- Toothed pulley for the wrist drives of a welding robot; four in each arm.
- Belt: HTD profile, 5 mm pitch, 9 mm wide. The drive ratios ask for 18 teeth.
- Shaft: 8 mm, with a 2 mm wide key that stands 0.8 mm proud and bears over 7 mm of length.
- Peak torque 1.1 Nm; up to 7,500 rpm, both ways, with frequent reversals.
- The other pulley of each belt guards one edge of the belt; this one must guard the other.
- It must not creep along the shaft, and nothing may stand up into the belt.
- Closed, dry belt room.
- Low inertia is wanted.
- 1,600 a year.

With 18 teeth the tips lie on 27.5 mm. I turn the blank from 6061-T6, which keeps the inertia low, and mill the grooves.

The key decides whether aluminium is strong enough. At 1.1 Nm it presses with 1.1 / 0.004 = 275 N on 7 x 0.8 mm: 49 MPa, which this alloy bears. The keyway is broached right through, with 0.2 mm of room above the key.

The toothed face is 10.5 mm wide for the 9 mm belt. One flange, 1.5 mm thick and 30.5 mm across, guards its edge of the belt. Without a second flange the grooves can be milled from the open end, and the belt slips on sideways.

An M4 set screw enters through the bottom of a groove and bears on the key, which stops the pulley creeping. A 6 mm screw ends 0.8 mm below the groove's bottom, clear of the belt.

The part in build123d (millimetres):

```python
"""Small pulley."""

import math
from typing import NamedTuple
from build123d import *

PITCH = {3: 0.5, 4: 0.7, 5: 0.8, 6: 1.0, 8: 1.25, 10: 1.5, 12: 1.5, 16: 2.0, 20: 2.5}  # coarse threads, but for M12, which is a fine one
TAP_DRILL = {3: 2.5, 4: 3.3, 5: 4.2, 6: 5, 8: 6.8, 10: 8.5, 12: 10.5, 16: 14}
DRILL_POINT = 140
BELT_PITCH = 5
BELT_CORD = 0.57
GROOVE_RADIUS, GROOVE_DEPTH, GROOVE_FLARE, GROOVE_TIP = 1.6, 2.15, 6, 0.5  # after ISO 13050 H5M: a round bottom, flared flanks and rounded tips
PULLEY_FACE, PULLEY_RIM = 10.5, 1.5
SHAFT_FLAT = 0.5
SMALL_KEY, SMALL_KEY_RISE, KEY_ROOM = 2, 0.8, 0.2  # DIN 6885, 2 x 2, on a shaft of 8
WAY = {"+X": (1, 0, 0), "-X": (-1, 0, 0), "+Y": (0, 1, 0), "-Y": (0, -1, 0), "+Z": (0, 0, 1), "-Z": (0, 0, -1)}


def plane(side, at=(0, 0, 0)):
    """The plane through a point that looks toward that side."""
    return Plane(origin=at, x_dir={"+X": (0, 1, 0), "-X": (0, -1, 0)}.get(side, (1, 0, 0)), z_dir=WAY[side])


def facing(side, at=(0, 0, 0), turn=0):
    return Location(plane(side, at)) * Rot(0, 0, turn)


def polar(r, angle, centre=(0, 0)):
    return centre[0] + r * math.cos(math.radians(angle)), centre[1] + r * math.sin(math.radians(angle))


def block(x, y, z):
    return Solid.make_box(x[1] - x[0], y[1] - y[0], z[1] - z[0], Plane((x[0], y[0], z[0])))


def spun(profile, place=Location()):
    """A revolve of corners (r, z) or (r, z, fillet) about z."""
    face = Face(Wire.make_polygon([(p[0], 0, p[1]) for p in profile]))
    for r, z, radius in (p for p in profile if len(p) > 2):
        face = face.fillet_2d(radius, [min(face.vertices(), key=lambda v: math.hypot(v.X - r, v.Z - z))])
    return place * Solid.revolve(face, 360, Axis.Z)


def collar(inner, outer, z0, z1):
    return spun([(inner / 2, z0), (outer / 2, z0), (outer / 2, z1), (inner / 2, z1)])


class Holes(NamedTuple):
    """Drilled, reamed or tapped holes; depth is that of the full diameter or thread."""
    name: str
    side: str
    at: list
    d: float
    depth: float
    kind: str = "drill"
    over: float = 0.2
    countersink: float = 0  # across its mouth; 90 degrees

    @property
    def drill(self):
        return TAP_DRILL[self.d] if self.kind == "tap" else self.d - 0.2 if self.kind == "ream" else self.d

    @property
    def drilled(self):
        return self.depth + (3 * PITCH[self.d] if self.kind == "tap" else 1 if self.kind == "ream" else 0)

    @property
    def point(self):
        return 0 if self.kind == "flat" else self.drill / 2 / math.tan(math.radians(DRILL_POINT / 2))

    def solids(self):
        below = [(self.drill / 2, -self.drilled), (self.drill / 2, -self.depth)] if self.drill < self.d else []
        mouth = [(self.d / 2, (self.d - self.countersink) / 2), (self.countersink / 2 + self.over, self.over)] if self.countersink else [(self.d / 2, self.over)]
        profile = [(0, -self.drilled - self.point), *below, (self.d / 2, -self.depth), *mouth, (0, self.over)]
        return [spun(profile, facing(self.side, at)) for at in self.at]


def machined(cuts, more=()):
    """Takes the features out of the piece that is being built: faces and seats first, then holes."""
    for drilled in (False, True):
        if solids := [solid for cut in cuts if isinstance(cut, Holes) == drilled for solid in cut.solids()] + (list(more) if drilled else []):
            add(solids, mode=Mode.SUBTRACT, clean=drilled)


class Turned(NamedTuple):
    """A lathe piece: corners (r, z) of its outside and of its bore, each with z rising."""
    outside: list
    bore: list = []

    def revolved(self):
        back = self.bore[::-1] or [(0, self.outside[-1][1])]
        start = [] if self.bore and self.bore[0][1] == self.outside[0][1] else [(0, self.outside[0][1])]
        return spun([*start, *self.outside, *back])


def stepped(z, *steps, lead=0.5, bore=False):
    """Corners of a run of diameters from z, given as (d, where it ends), chamfered at both ends."""
    points = []
    for d, end in steps:
        points += [(d / 2, z), (d / 2, end)]
        z = end
    (r0, z0), (r1, z1), out = points[0], points[-1], lead if bore else -lead
    return [(r0 + out, z0), (r0, z0 + lead), *points[1:-1], (r1, z1 - lead), (r1 + out, z1)]


class Pulley(NamedTuple):
    teeth: int
    bore: float
    hub: float = PULLEY_RIM  # the length of the flanged end
    screw: int = 6  # the set screw's length

    @property
    def radius(self):
        return round(self.teeth * BELT_PITCH / (2 * math.pi) - BELT_CORD, 2)

    @property
    def length(self):
        return self.hub + PULLEY_FACE

    @property
    def blank(self):
        r, rim = self.radius, self.radius + PULLEY_RIM
        return Turned([(rim, 0), (rim, self.hub), (r, self.hub), (r, self.length)], stepped(0, (self.bore, self.length), lead=0.3, bore=True))

    @property
    def keyway(self):
        """How far it reaches from the axis: a pulley on a shaft of 8 is keyed, and its set screw bears on the key."""
        return self.bore / 2 + SMALL_KEY_RISE + KEY_ROOM if self.bore == 8 else 0

    @property
    def groove(self):
        """The centres of the bottom and of the upper tip of the groove that lies along x."""
        bottom = (self.radius - GROOVE_DEPTH + GROOVE_RADIUS, 0)
        u, v = polar(GROOVE_RADIUS + GROOVE_TIP, 90 + GROOVE_FLARE, bottom)
        ahead = Vector(u, v).dot(Vector(*polar(1, GROOVE_FLARE)))
        return bottom, polar(math.sqrt(ahead ** 2 + (self.radius - GROOVE_TIP) ** 2 - u * u - v * v) - ahead, GROOVE_FLARE, (u, v))

    @property
    def screw_z(self):
        return self.hub / 2 if self.hub > 6 else self.length / 2

    @property
    def screw_hole(self):
        r = self.radius + (PULLEY_RIM if self.hub > 6 else 0)
        return Holes("set screw", "+X", [(r, 0, self.screw_z)], 4, r - self.bore / 2 + 1.5, "tap")

    @property
    def screw_place(self):
        return facing("+X", (self.bore / 2 + (SMALL_KEY_RISE if self.keyway else -SHAFT_FLAT) + self.screw, 0, self.screw_z))


SMALL_PULLEY = Pulley(18, 8)


def pulley_outline(size):
    """One groove and the land after it, repeated round the pulley."""
    bottom, tip = size.groove
    edge, step = math.degrees(math.atan2(tip[1], tip[0])), 360 / size.teeth
    upper = [Edge.make_line(polar(GROOVE_RADIUS, 90 + GROOVE_FLARE, bottom), polar(GROOVE_TIP, GROOVE_FLARE - 90, tip)),
             Edge.make_three_point_arc(*(polar(GROOVE_TIP, a, tip) for a in (GROOVE_FLARE - 90, -40, edge)))]
    pitch = [*upper, *(flank.mirror(Plane.XZ) for flank in upper), Edge.make_three_point_arc(*(polar(GROOVE_RADIUS, a, bottom) for a in (90 + GROOVE_FLARE, 180, 270 - GROOVE_FLARE))),
             Edge.make_three_point_arc(*(polar(size.radius, a) for a in (edge, step / 2, step - edge)))]
    return Face(Wire([part.rotate(Axis.Z, k * step) for k in range(size.teeth) for part in pitch]))


size = SMALL_PULLEY

with BuildPart() as p:
    add(collar(0, 2 * (size.radius + PULLEY_RIM), 0, size.hub))
    extrude(Pos(0, 0, size.hub) * pulley_outline(size), PULLEY_FACE, dir=(0, 0, 1))
    add(spun([(0, 0), *size.blank.bore, (0, size.length)]), mode=Mode.SUBTRACT)
    if size.keyway:
        add(block((0, size.keyway), (-SMALL_KEY / 2, SMALL_KEY / 2), (0, size.length)), mode=Mode.SUBTRACT)
    machined([size.screw_hole])

result = p.part
```
